Cover for a small camera drone's electronics. Millimetres from the craft's centre, heights above its base plate.

- Fixings: M2 standoffs 5 high, 24 out each side; 2.4 plate holes 24 ahead and behind, screwed from below.
- Boards: 33 square, turned 45°, corners 20.9 out on the axes, top at 9. Leads leave all four edges. They shed 8 W.
- USB plug, 10.6 x 8.5, at the front left edge.
- Camera: 19 or 20 wide, M2 side threads, pivot 9 ahead, 29.5 up, tilting 10 to 50°.
- Transmitter: two screws 20 apart, 6 behind; hangs from 21.8.
- Antenna: 3.6 stem pointing back, 24.5 up; 5.6 bead 27.5 to 28.6 behind. No pull may reach its plug.
- Aerial holder each flank: M2 screw 14 out, 9.9 ahead, 19.8 up, facing 30° forward and 13° up; 2 mm peg 4.1 noseward, 1.9 higher.
- Crashes, low mass, low cost. 2,000 a year.

One light shell covers the boards and carries the rest, and 2,000 a year can share a mould, so it is PA6 with 1.2 mm walls. Nylon bends in a crash where a brittle plastic would crack.

The skirt ends 5 mm above the plate. Four arches, 20 to 26 mm wide, open above it for air and motor leads, and the front left one is notched for the USB plug. Side lugs sit on the standoffs. Nose and tail posts reach the plate and take screws from below.

Inside, cheeks 20 mm apart grip the camera and two bosses carry the transmitter. At the tail, sprung jaws with a 2.8 mm mouth snap over the antenna's stem, and a gap across them traps its bead.

The mould parts at the feet. Slides form both flanks, the lens window and the antenna seat. Where cavity and core meet in an opening, the faces lean 3° so they don't scrape. The aerial holders' holes lie askew to every slide, so they are drilled in a jig.

CAD program (CadQuery, mm):

```python
"""Canopy. Heights here start 5.5 mm below the top of the base plate, from which the brief measures. The nose points to -y, the craft's left is +x."""

import math
import cadquery as cq

PLATE_Z = 2
PLATE_T = 3.5
DECK = PLATE_Z + PLATE_T
EAR_AT = 24
M2_CLEAR = 2.2
EAR_HOLE_D = 2.4
LEAD_IN = 0.2
ROTORS = [("front left", -45, 1, 16, 38), ("rear left", 45, -1, 104, 7),
          ("rear right", 135, 1, 69, 78), ("front right", 225, -1, 47, 25)]
STANDOFF_H = 5
WALL = 1.2
LUG_T = 2
LUG_R = 3.5
DRAFT = 1
FOOT_Z = DECK + STANDOFF_H
CANOPY = [(FOOT_Z, -27.4, 4.2, -24.9, 12.5, -13.8, 21.7, -4.9, 26.3, 0, 21.7, 4.9, 12.9, 12.9, 4.5, 21.7, 24.2),
          (15, -27, 4.1, -24.5, 12.4, -13.7, 21.2, -4.8, 25.4, 0, 21.2, 4.8, 12.7, 12.7, 4.4, 21.5, 24),
          (19, -26.2, 4.3, -23.6, 12.3, -13.6, 19.5, -5.2, 22.5, 0, 19.5, 5.2, 12.5, 12.5, 4.3, 21.2, 23.6),
          (23.5, -23.2, 5.6, -21, 12.1, -13.5, 16.4, -6.2, 17.8, 0, 16.4, 5.8, 11.8, 12, 4.4, 19.8, 21.9),
          (29, -20.3, 6.7, -18.7, 11.8, -13.4, 14.4, -6.7, 15.1, -0.5, 13.9, 5.2, 10.4, 10.1, 4.7, 13.6, 14.4),
          (35, -19, 6.6, -17.5, 11.4, -13.1, 13.1, -7.2, 13.4, -1.8, 12.4, 3.6, 9.4, 8.1, 4.7, 10.2, 10.6),
          (41, -17.7, 5.9, -16.5, 10.5, -12.4, 12.2, -7.6, 12.3, -3.2, 11.2, 1.4, 8.4, 5, 4.3, 6.7, 7.1),
          (46, -15.7, 4.9, -14.7, 8.5, -11.6, 9.9, -8, 9.9, -4.9, 8.9, -1.4, 6.6, 1.3, 3.4, 2.7, 3.1),
          (49.6, -12.2, 2.9, -11.7, 4.9, -10, 5.8, -8.1, 5.8, -6.4, 5.2, -4.4, 3.8, -2.8, 2, -1.9, -1.6),
          (51, -8.2, 0.5, -8.1, 0.9, -7.8, 1.1, -7.5, 1.1, -7.1, 1, -6.7, 0.7, -6.4, 0.4, -6.2, -6.1)]
LEG_INSIDE, NOTCH_W, PILOT_D, PILOT_DEPTH = 21.8, 4.2, 1.7, 8.5
SHUT_OFF, SIDE_LEG_INSIDE = 3, 21.7  # the lean where cavity and core meet in an opening; the side legs' inner faces at the upper board's top
POST_R = 3  # the nose and the tail reach down to the plate, and are screwed from below
ARCH_TOP, ARCH_W, ARCH_FOOT_W, USB_NOTCH_W, USB_NOTCH_TOP = 18, 20, 26, 11.2, 20.5  # the notch passes a Micro-B plug's 10.6 x 8.5 grip
LENS_WINDOW_W, LENS_WINDOW_Z, LENS_WINDOW_R = 16.4, (29.6, 50), (8, 7.4)
BROW = [(-7, 16.8, 50.6), (-18, 20, 52.6)]  # y, width and top of the rim round the lens window, which flares
BROW_FRONT = [(-9.6, 53), (-13.9, 46), (-15.4, 39), (-15.8, 29)]  # y, z of its face
REAR_WINDOW, REAR_WINDOW_Z = [(9.4, 11.5), (4.2, 18.4), (2.4, 22.3)], 29  # its front edge leans about this height
TAIL_PLAN = [(5.6, 18.5), (3.3, 30.1)]
TAIL_FLOOR, TAIL_TOP, TAIL_HOLLOW = 20.5, 31.6, (3.6, 1.8)
TAIL_RISE = [(17, 23.5), (22.3, 28), (23, TAIL_TOP)]
CRADLE_MOUTH, CRADLE_GRIP, CRADLE_SLIT_W, CRADLE_TOP_W, CRADLE_SHOULDER_Z, BEAD_PLAY = 3, 0.04, 1.8, 4.6, 27, 0.05
VENT_SLOPE = 32
VENTS = [(-3, 40.2, 6.5, 1.8), (-2.9, 36.3, 6.8, 1.8), (-4.6, 26.6, 11.5, 1.6)]  # rear end y, z; length, width
PIVOT_Y, PIVOT_Z, BAY_W, CHEEK_T, CHEEK_W = -9, 35, 20, 1.3, 7  # the bay takes 19 and 20 mm cameras
RECESS_L, RECESS_W = 7, 4.4
HOLDER_AT, HOLDER_YAW, HOLDER_PITCH = (14, -9.9, 25.3), -30, 13  # where the screw meets the skin, and how it points
HOLDER_SEAT, NUT_PAD_D = 1.8, 5.2  # a flat pad inside the canopy for the nut
PEG_AT = (-4.1, 1.9)
BOARD_W = 33
BOARD_T = 1.6
NUT_T = 1.6
GROMMET_FLANGES = (1.2, 1.5)
ESC_Z = DECK + NUT_T + GROMMET_FLANGES[0]
BOARD_GAP = 2 * GROMMET_FLANGES[1]
FC_Z = ESC_Z + BOARD_T + BOARD_GAP
FC_TOP = FC_Z + BOARD_T
VTX_TOP = 27.3
VTX_SCREW_AT, VTX_BOSS_D, VTX_PILOT_DEPTH = (10, 6), 4.2, 4.6  # it hangs in the canopy's air stream by two screws 20 apart
ANTENNA_Z = 30
ANTENNA_STEM_D = 3.6
ANTENNA_BEAD_D = 5.6
ANTENNA_Y = (22.5, 27.5, 28.6, 30.2, 31.3, 33.2, 39.6)  # stem, bead, waist, collar, dish, cap, end
ALONG_Y = cq.Plane((0, 0, 0), (-1, 0, 0), (0, 1, 0))  # sketches on it have z up and extrude toward +y


def evenly(rows, count):
    """Rows at even steps on smooth curves through the given ones, which never overshoot them."""
    steps = [math.hypot(b[0] - a[0], max(abs(v - u) for u, v in zip(a[1:], b[1:]))) for a, b in zip(rows, rows[1:])]
    rates = [[(v - u) / h for u, v in zip(a, b)] for a, b, h in zip(rows, rows[1:], steps)]
    inner = [[2 * p * q / (p + q) if p * q > 0 else 0 for p, q in zip(a, b)] for a, b in zip(rates, rates[1:])]
    slopes, out = [rates[0], *inner, rates[-1]], []
    for i in range(count):
        s, k = i * sum(steps) / (count - 1), 0
        while k < len(steps) - 1 and s > steps[k]:
            s, k = s - steps[k], k + 1
        t, h = s / steps[k], steps[k]
        out.append([(1 + 2 * t) * (1 - t) ** 2 * a + t * (1 - t) ** 2 * h * p + t * t * (3 - 2 * t) * b + t * t * (t - 1) * h * q
                    for a, b, p, q in zip(rows[k], rows[k + 1], slopes[k], slopes[k + 1])])
    return out


def polar(radius, angle):
    return radius * math.cos(math.radians(angle)), radius * math.sin(math.radians(angle))


def both_sides(half):
    """The corners of a shape that is symmetric about x = 0, from those of its left half."""
    return [*half, *((-x, y) for x, y in half[::-1])]


def outline(half):
    """A sketch of the shape with these corners on its left half."""
    corners = both_sides(half)
    return cq.Sketch().polygon([*corners, corners[0]])


def tapered(shape, at, length, width, height, taper):
    """A rect or slot2D that rises from its centre and narrows by the taper, or widens if that is negative."""
    grow = -2 * height * math.tan(math.radians(taper))
    foot = shape(cq.Workplane(origin=at), length, width)
    return shape(foot.workplane(offset=height), length + grow, width + grow).loft(ruled=True)


def cone(low_r, high_r, height, at):
    return cq.Solid.makeCone(low_r, high_r, height, cq.Vector(*at), cq.Vector(0, 0, 1))


def two_radii(width, low, high, low_r, high_r):
    """A rectangle from low to high, whose lower and upper corners are rounded differently."""
    return (outline([(width / 2, low), (width / 2, high)])
            .vertices("<Y").fillet(low_r).reset()
            .vertices(">Y").fillet(high_r).reset())


HOLDER_WAY = cq.Vector(*polar(math.cos(math.radians(HOLDER_PITCH)), HOLDER_YAW), math.sin(math.radians(HOLDER_PITCH)))
HOLDER_PLANE = cq.Plane(HOLDER_AT, cq.Vector(0, 0, 1).cross(HOLDER_WAY), HOLDER_WAY)
CANOPY_TOP = CANOPY[-1][0]


def on_side(plane, side):
    """A plane of the left side (1), or its like on the right (-1)."""
    flip = lambda v: cq.Vector(side * v.x, v.y, v.z)
    return cq.Plane(flip(plane.origin), flip(plane.xDir) * side, flip(plane.zDir))


def canopy_body(wall=0):
    """The canopy's skin as one solid, or the room that lies a wall's thickness inside it."""
    rings, wires = [], []
    for z, nose, *flank, back in evenly(CANOPY, 22):
        side = list(zip(flank[::2], flank[1::2]))
        rings.append([cq.Vector(x, y, z) for x, y in [(0, back), *((-x, y) for x, y in side[::-1]), (0, nose), *side]])
    for k, here in enumerate(rings):
        below, above, count = rings[max(k - 1, 0)], rings[min(k + 1, len(rings) - 1)], len(here)
        normals = [(here[(i + 1) % count] - here[i - 1]).cross(above[i] - below[i]).normalized() for i in range(count)]
        drop = wall * sum(n.z for n in normals) / count if k else wall
        points = [p - cq.Vector(n.x, n.y, 0) * ((wall - drop * n.z) / (1 - n.z ** 2)) - cq.Vector(0, 0, drop)
                  for p, n in zip(here, normals)]
        across = (points[1] - points[-1]) * 0.45
        ring = cq.Edge.makeSpline([*points, points[0]], tangents=[across, across],
                                  parameters=[float(i) for i in range(count + 1)], scale=False)
        wires.append(cq.Wire.assembleEdges([ring]))
    return cq.Workplane(obj=cq.Solid.makeLoft(wires))


def leaning(radius, angle, z):
    """All beyond an upright plane at that radius and height, facing outward at that angle, leant back for a shut-off."""
    level, rise = polar(1, SHUT_OFF)
    plane = cq.Plane((*polar(radius, angle), z), normal=(*polar(level, angle), rise))
    return cq.Workplane(plane).rect(200, 200).extrude(100)


def between_legs():
    """The four legs stay solid outside this. The side legs lean more, for the screws' notches open through them."""
    square = (cq.Workplane(origin=(0, 0, DECK))
              .rect(2 * EAR_AT, 2 * LEG_INSIDE)
              .extrude(CANOPY_TOP, taper=0.6 * DRAFT))
    for angle in (0, 180):
        square = square.cut(leaning(SIDE_LEG_INSIDE, angle, FC_TOP))
    return square


def arch(arm):
    """The opening over an arm; the first has the notch for the USB plug."""
    half = [(ARCH_FOOT_W / 2, FOOT_Z - WALL), (ARCH_FOOT_W / 2 - 0.5, ARCH_TOP - 3.5), (ARCH_W / 2, ARCH_TOP)]
    if arm == ROTORS[0][1]:
        half += [(USB_NOTCH_W / 2 + 0.5, ARCH_TOP), (USB_NOTCH_W / 2, USB_NOTCH_TOP)]
        shape = outline(half).vertices(">Y").fillet(WALL).reset()
    else:
        shape = outline(half)
    plane = cq.Plane((*polar(BOARD_W / 3, arm), 0), (*polar(1, arm + 90), 0), (*polar(1, arm), 0))
    return cq.Workplane(plane).placeSketch(shape).extrude(EAR_AT).cut(leaning(EAR_AT, arm, FOOT_Z))


def rear_window():
    def corners(z):
        grow = (z - TAIL_FLOOR) * math.tan(math.radians(0.6 * DRAFT))
        flanks = []  # slope and offset of x over y
        for a, b in zip(REAR_WINDOW, REAR_WINDOW[1:]):
            slope = (b[0] - a[0]) / (b[1] - a[1])
            flanks.append((slope, a[0] - slope * a[1] + grow * math.hypot(1, slope)))
        (m, c), (n, d) = flanks
        front = REAR_WINDOW[0][1] - (z - REAR_WINDOW_Z) * math.tan(math.radians(SHUT_OFF))
        bend = (d - c) / (m - n)
        back = REAR_WINDOW[-1][1] + grow
        return both_sides([(m * front + c, front), (m * bend + c, bend), (n * back + d, back)])

    height = CANOPY_TOP / 2
    return (cq.Workplane(origin=(0, 0, TAIL_FLOOR))
            .polyline(corners(TAIL_FLOOR)).close()
            .workplane(offset=height)
            .polyline(corners(TAIL_FLOOR + height)).close()
            .loft(ruled=True)
            .faces("<Y").edges("<X or >X").fillet(WALL))


def nut_pad(side):
    """A flat for the holder's nut, square to its screw; above it the pad runs straight up into the wall."""
    return (cq.Workplane(on_side(HOLDER_PLANE, side))
            .workplane(offset=-HOLDER_SEAT)
            .circle(NUT_PAD_D / 2)
            .workplane(offset=HOLDER_SEAT)
            .center(0, NUT_PAD_D / 2)
            .ellipse(NUT_PAD_D * 0.8, NUT_PAD_D * 1.4)
            .loft())


def canopy_outside():
    """The skin with the rim round the lens, the screw lugs, the tail and the two posts."""
    rims = [outline([(width / 2 + 0.5, FOOT_Z), (width / 2, top)])
            .vertices(">Y").fillet(width / 2 - 0.8).reset()
            .moved(cq.Location(cq.Vector(0, 0, y))) for y, width, top in BROW]
    brow_side = (cq.Workplane("YZ")
                 .spline(BROW_FRONT)
                 .lineTo(0, BROW_FRONT[-1][1])
                 .lineTo(0, BROW_FRONT[0][1])
                 .close()
                 .extrude(LENS_WINDOW_W, both=True))
    brow = cq.Workplane(ALONG_Y).placeSketch(*rims).loft().intersect(brow_side)

    rise = cq.Workplane("YZ").polyline([*TAIL_RISE, (TAIL_RISE[0][0], TAIL_TOP)]).close().extrude(EAR_AT, both=True)
    jaws = (cq.Workplane(ALONG_Y)  # the jaws thin toward their lips
            .polyline(both_sides([(TAIL_PLAN[0][0], FOOT_Z), (TAIL_PLAN[0][0], CRADLE_SHOULDER_Z), (CRADLE_TOP_W / 2, TAIL_TOP)]))
            .close()
            .extrude(2 * EAR_AT))
    tail = (cq.Workplane(origin=(0, 0, FOOT_Z))
            .polyline(both_sides(TAIL_PLAN)).close()
            .extrude(TAIL_TOP - FOOT_Z, taper=0.6 * DRAFT)
            .cut(rise)
            .intersect(jaws))

    outside = canopy_body().faces(">Z").edges().fillet(1)  # the crown
    outside = outside.union(brow).union(tail)
    legs = between_legs()
    for side in (1, -1):
        post = cq.Workplane(obj=cone(POST_R - 0.1, POST_R, STANDOFF_H, (0, side * EAR_AT, DECK))).cut(legs)
        outside = outside.union(post)
        outside = outside.union(cq.Workplane(obj=cone(LUG_R, LUG_R - 0.1, LUG_T, (side * EAR_AT, 0, FOOT_Z))))
    return outside


def canopy_room():
    """All that opens downward: the room inside, the four arches and the screw holes."""
    room = canopy_body(WALL).intersect(between_legs())
    for side in (1, -1):
        # cheeks for the camera
        cheek_at = (side * (BAY_W / 2 + WALL * 3 + 0.04), PIVOT_Y, PIVOT_Z - CHEEK_W / 2)
        room = room.cut(tapered(cq.Workplane.rect, cheek_at, 6 * WALL, CHEEK_W, CANOPY_TOP - PIVOT_Z, -0.6 * DRAFT))
        room = room.cut(nut_pad(side))
        # bosses for the transmitter, joined to the wall
        boss_at = (side * (VTX_SCREW_AT[0] + VTX_BOSS_D), VTX_SCREW_AT[1], VTX_TOP)
        room = room.cut(tapered(cq.Workplane.slot2D, boss_at, 3 * VTX_BOSS_D, VTX_BOSS_D, CANOPY_TOP - VTX_TOP, -0.6 * DRAFT))
        room = room.union(cq.Workplane(obj=cone(PILOT_D / 2 + 0.05, PILOT_D / 2, VTX_PILOT_DEPTH,
                                                (side * VTX_SCREW_AT[0], VTX_SCREW_AT[1], VTX_TOP))))
    for _, arm, *_ in ROTORS:
        room = room.union(arch(arm))
    for y in (EAR_AT, -EAR_AT):  # a lead for the screw, then its pilot
        room = room.union(cq.Workplane(obj=cone(EAR_HOLE_D / 2 + 0.05, EAR_HOLE_D / 2 - 0.05, STANDOFF_H / 2, (0, y, DECK))))
        room = room.union(cq.Workplane(obj=cone(PILOT_D / 2 + 0.08, PILOT_D / 2 - 0.05, STANDOFF_H + PILOT_DEPTH, (0, y, DECK))))
    hollow_at = (0, TAIL_PLAN[-1][1] - WALL - TAIL_HOLLOW[1] / 2, FOOT_Z)
    room = room.union(tapered(cq.Workplane.slot2D, hollow_at, *TAIL_HOLLOW, TAIL_FLOOR - WALL - FOOT_Z, 0.6 * DRAFT))
    lug_holes = (cq.Workplane(origin=(0, 0, FOOT_Z - WALL))
                 .pushPoints([(EAR_AT, 0), (-EAR_AT, 0)])
                 .circle(EAR_HOLE_D / 2)
                 .extrude(LUG_T + WALL))
    return room.union(lug_holes)


def canopy_top_cuts():
    """All that opens upward: the notches over the ears, the rear window and the gap for the antenna's bead."""
    cuts = rear_window()
    for side in (1, -1):
        notch_at = (side * (EAR_AT + LUG_R), 0, FOOT_Z + LUG_T)
        cuts = cuts.union(tapered(cq.Workplane.slot2D, notch_at, 2 * LUG_R + 1.2 + NOTCH_W, NOTCH_W, CANOPY_TOP / 3, -DRAFT))
    bead_at = (0, (ANTENNA_Y[1] + ANTENNA_Y[2]) / 2, ANTENNA_Z - ANTENNA_BEAD_D / 2 - LEAD_IN)
    return cuts.union(tapered(cq.Workplane.rect, bead_at, 2 * ANTENNA_BEAD_D, ANTENNA_Y[2] - ANTENNA_Y[1] + BEAD_PLAY,
                              ANTENNA_BEAD_D, -0.6 * DRAFT))


def canopy_cradle_cut(reach=ANTENNA_Y[-1]):
    """It opens to the rear: the antenna's seat, the slit that lets the jaws spring, and the mouth, which flares to lead the stem in."""
    start, lip = REAR_WINDOW[-1][1] - LEAD_IN, TAIL_TOP - 0.3
    slit = (outline([(CRADLE_SLIT_W / 2, TAIL_FLOOR), (CRADLE_SLIT_W / 2, ANTENNA_Z - 1), (CRADLE_MOUTH / 2, ANTENNA_Z),
                     (CRADLE_MOUTH / 2 - 0.1, lip), (CRADLE_MOUTH / 2 + 0.5, lip + 1)])
            .vertices("<Y").fillet(CRADLE_SLIT_W / 3).reset())
    plane = cq.Plane((0, start, 0), ALONG_Y.xDir, ALONG_Y.zDir)
    seat = cq.Workplane(plane).center(0, ANTENNA_Z).circle((ANTENNA_STEM_D - CRADLE_GRIP) / 2).extrude(reach - start)
    return cq.Workplane(plane).placeSketch(slit).extrude(reach - start).union(seat)


def canopy_side_cuts(side, reach=EAR_AT):
    """All that opens to one side: vents, the camera screw's recess and hole."""
    def slot(start, y, z, length, width):
        ahead = polar(length / 2, 180 - VENT_SLOPE)
        return (cq.Workplane("YZ", origin=(side * start, y + ahead[0], z + ahead[1]))
                .slot2D(length, width, 180 - VENT_SLOPE)
                .extrude(side * (reach - start)))

    cuts = (cq.Workplane("YZ", origin=(side * BAY_W / 3, PIVOT_Y, PIVOT_Z))
            .circle(M2_CLEAR / 2)
            .extrude(side * (reach - BAY_W / 3)))
    for vent in VENTS:
        cuts = cuts.union(slot(BAY_W / 3, *vent))
    back = polar(RECESS_L - RECESS_W / 2, -VENT_SLOPE)
    return cuts.union(slot(BAY_W / 2 + CHEEK_T, PIVOT_Y + back[0], PIVOT_Z + back[1], RECESS_L, RECESS_W))


def canopy_lens_cut(reach=EAR_AT):
    start = PIVOT_Y - 0.5
    return (cq.Workplane("XZ", origin=(0, start, 0))
            .placeSketch(two_radii(LENS_WINDOW_W, *LENS_WINDOW_Z, *LENS_WINDOW_R))
            .extrude(reach + start))


def holder_holes(side):
    """Where a holder's screw and peg pass through the skin."""
    return (cq.Workplane(on_side(HOLDER_PLANE, side))
            .pushPoints([(0, 0), (side * PEG_AT[0], PEG_AT[1])])
            .circle(M2_CLEAR / 2)
            .extrude(HOLDER_SEAT + WALL / 2, both=True))


canopy = canopy_outside()
for cut in (canopy_top_cuts(), canopy_side_cuts(1), canopy_side_cuts(-1), canopy_lens_cut(), canopy_cradle_cut(), canopy_room(),
            holder_holes(1), holder_holes(-1)):
    canopy = canopy.cut(cut)

result = canopy
```
